A toy quadcopter is switched on by pressing a spot on its roof, above a switch on the circuit board. Design what the finger presses. Datum: centre of the press spot, at the level of the fixing shoulder under the roof.

- Roof opening: 8.8 mm round, with a neck 4.2 mm wide that runs 6.9 mm toward the tail. The outer skin rises toward the tail: it is about 1.1 mm above the datum's level at the front of the opening, 1.6 mm at the press spot and 2.2 mm at the end of the neck. The part should be flush with it.
- Fixing: a stud 1.6 mm across and 1.4 mm long points down from a 3 mm shoulder, 16.2 mm toward the tail.
- Switch: its top is 7.0 mm below the datum; it needs 1.6 N and moves 0.25 mm.
- It must return by itself, not rest on the switch, be found by touch and need less than 3 N.
- Dry use, 0 to 40 °C; 200,000 a year.

Return without a separate spring means that the part itself has to bend, so cap, leaf and plunger are one ABS moulding.

The cap is 8.4 mm across, 0.2 mm clear of the opening all round, and its top follows the roof. A ring and a bar sunk 0.2 mm mark it for the finger. The leaf, 3.8 mm wide and 1.05 mm thick, runs back under the roof to a hole that is cemented on the stud.

A 2 mm plunger ends 0.3 mm above the switch, so a press moves it 0.55 mm. About 8 mm of leaf is free to bend between the neck and the shoulder. With ABS at 2,200 MPa that takes about 0.5 N, which makes 2.1 N with the switch. The stress at the leaf's root is about 10 MPa, low enough for repeated use.

The part in FreeCAD (millimetres):

```python
"""Power button, in the craft's coordinates: the datum is at (0, -37.2, 31), +y points to the tail and +z up."""

import math
import FreeCAD as App
import Part
from FreeCAD import Vector

COVER_WALL = 1.05
DRAFT = 0.6
ROOF = [(-70, 25.9, 12, 27.5, 0.25), (-58, 29, 12.2, 30.6, 0.28), (-46, 31.4, 12.6, 32.5, 0.28), (-34, 32.9, 13, 33.5, 0.28), (-22, 33.6, 13, 33.9, 0.31), (-10, 33.9, 13, 34, 0.42),
        (2, 34, 13.1, 34, 0.54), (14, 34, 13.3, 33.9, 0.64), (26, 33.8, 13.5, 33.6, 0.66), (38, 33, 13.4, 32.8, 0.65), (50, 31.6, 13.2, 31.3, 0.6), (62, 29.4, 13, 29, 0.55)]
BUTTON_Y = -37.2
BUTTON_D = 8.4
BUTTON_NECK = 3.8
BUTTON_END = -30.5
BUTTON_BASE = 31
BUTTON_STUD = -21
BUTTON_LIFT = 0.3
FLIGHT, FLIGHT_AT = (34, 34, 1), (0, -30.3, 16)
SWITCH_H = 7


def tan(angle):
    return math.tan(math.radians(angle))


def peg(x, y, d, root, tip, draft=DRAFT):
    """A round boss or core pin that is d across at its tip and grows toward its root."""
    length = abs(tip - root)
    return Part.makeCone(d / 2, d / 2 + length * tan(draft), length, Vector(x, y, tip), Vector(0, 0, root - tip))


def under_roof(depth=0):
    """All that lies more than depth under the roof."""
    sections = []
    for y, middle, crease, height, fall in ROOF:
        drop = depth * (1.04 if y < -40 else 1)
        edge = Vector(crease, y, height - drop * math.hypot(1, fall))
        dish = [Vector(f * crease, y, middle - drop + (height - middle) * f**4 - (height - drop - edge.z) * f**4) for f in (-1, -0.75, -0.5, -0.25, 0, 0.25, 0.5, 0.75, 1)]
        low = edge.z - fall * (31 - crease)
        rest = [dish[-1], Vector(31, y, low), Vector(31, y, 8), Vector(-31, y, 8), Vector(-31, y, low), dish[0]]
        curve = Part.BSplineCurve()
        curve.interpolate(Points=dish, Parameters=[float(i) for i in range(9)])
        sections.append(Part.Wire([curve.toShape(), *(Part.LineSegment(a, b).toShape() for a, b in zip(rest, rest[1:]))]))
    return Part.makeLoft(sections, True, False, False, 8)


def arc(r, half_gap):
    """An arc around the button's centre, open toward the tail by half_gap to each side."""
    y = BUTTON_Y + math.sqrt(r**2 - half_gap**2)
    ends = Vector(half_gap, y, BUTTON_BASE), Vector(-half_gap, y, BUTTON_BASE)
    return Part.Arc(ends[0], Vector(0, BUTTON_Y - r, BUTTON_BASE), ends[1]).toShape(), ends


def keyhole():
    head, (right, left) = arc(BUTTON_D / 2, BUTTON_NECK / 2)
    neck = Part.makePolygon([left, Vector(left.x, BUTTON_END, BUTTON_BASE), Vector(right.x, BUTTON_END, BUTTON_BASE), right])
    return Part.Face(Part.Wire([head, *neck.Edges]))


button = keyhole().extrude(Vector(0, 0, 4)).common(under_roof())

# A sunk ring and bar are found by touch
outer, (outer_right, outer_left) = arc(2.7, 2.2 / 2)
inner, (inner_right, inner_left) = arc(2, 2.2 / 2)
ring = Part.Face(Part.Wire([
    outer,
    Part.LineSegment(outer_left, inner_left).toShape(),
    inner,
    Part.LineSegment(inner_right, outer_right).toShape(),
])).extrude(Vector(0, 0, 4))
bar = Part.makeBox(0.7, 3.2, 4, Vector(-0.7 / 2, BUTTON_Y, BUTTON_BASE))
button = button.cut(ring.fuse(bar).cut(under_roof(0.2)))

# Its leaf spring runs back under the roof, and its plunger down to the switch
spring = Part.makeBox(BUTTON_NECK, BUTTON_STUD + 4 - BUTTON_END, COVER_WALL, Vector(-BUTTON_NECK / 2, BUTTON_END - 2, BUTTON_BASE - COVER_WALL))
spring = spring.cut(Part.makeCylinder(0.83, COVER_WALL + 2, Vector(0, BUTTON_STUD, BUTTON_BASE - COVER_WALL - 1)))
plunger = peg(0, BUTTON_Y, 2, BUTTON_BASE, FLIGHT_AT[2] + FLIGHT[2] + SWITCH_H + BUTTON_LIFT)

result = button.multiFuse([spring, plunger]).removeSplitter()
Part.show(result)
```
